A stacker may drive fast only while its forks are raised by 220 to 280 mm, and two inductive switches on the fixed frame must recognise that band. They are 12 mm across, see steel up to 4 mm away and sit one above the other, 370 and 655 mm above the floor. The target rides on the lifting carriage. With the forks down, the lower switch alone must be covered; both may be covered only inside the band. It can be attached to the front edge of a 12 mm carriage plate at two places, 87 to 144 mm and 392 to 446 mm above the floor with the forks down. That edge passes 5 mm from the switches, whose axis is 4 mm to one side of the plate's middle. One per truck, 300 trucks a year.

The two switch heights and the two lifts settle the length. The lower switch must be released at 280 mm of lift, so the cam's bottom edge lies at 370 − 280 = 90 mm. The upper one must be reached at 220 mm, so its top edge lies at 655 − 220 = 435 mm. The cam is a strip 345 mm long, and both ends fall on the places where it can be welded.

The strip is 20 mm wide, against a 12 mm switch, and is set flush with one side of the plate so that it is centred on the switches. At 3 mm thick it leaves a 2 mm gap, half the switches' range.

Mild steel S235 is what inductive switches see best, and it welds to the carriage. Laser cutting holds both end edges in one operation, and those edges are the only accurate feature. The corners have a 2 mm radius.

CAD program (OpenSCAD, mm):

```openscad
// Height cam. Bridges the two noses of the right carriage side, in front of the height switches.

$fn = 96;

CAM_W = 20;
CAM_T = 3;
CAM_Z = [90, 435];
CORNER_R = 2;

rotate([90, 0, 0])
    linear_extrude(CAM_T)
        offset(r = CORNER_R)
            offset(delta = -CORNER_R)
                translate([-CAM_W / 2, CAM_Z[0]])
                    square([CAM_W, CAM_Z[1] - CAM_Z[0]]);
```
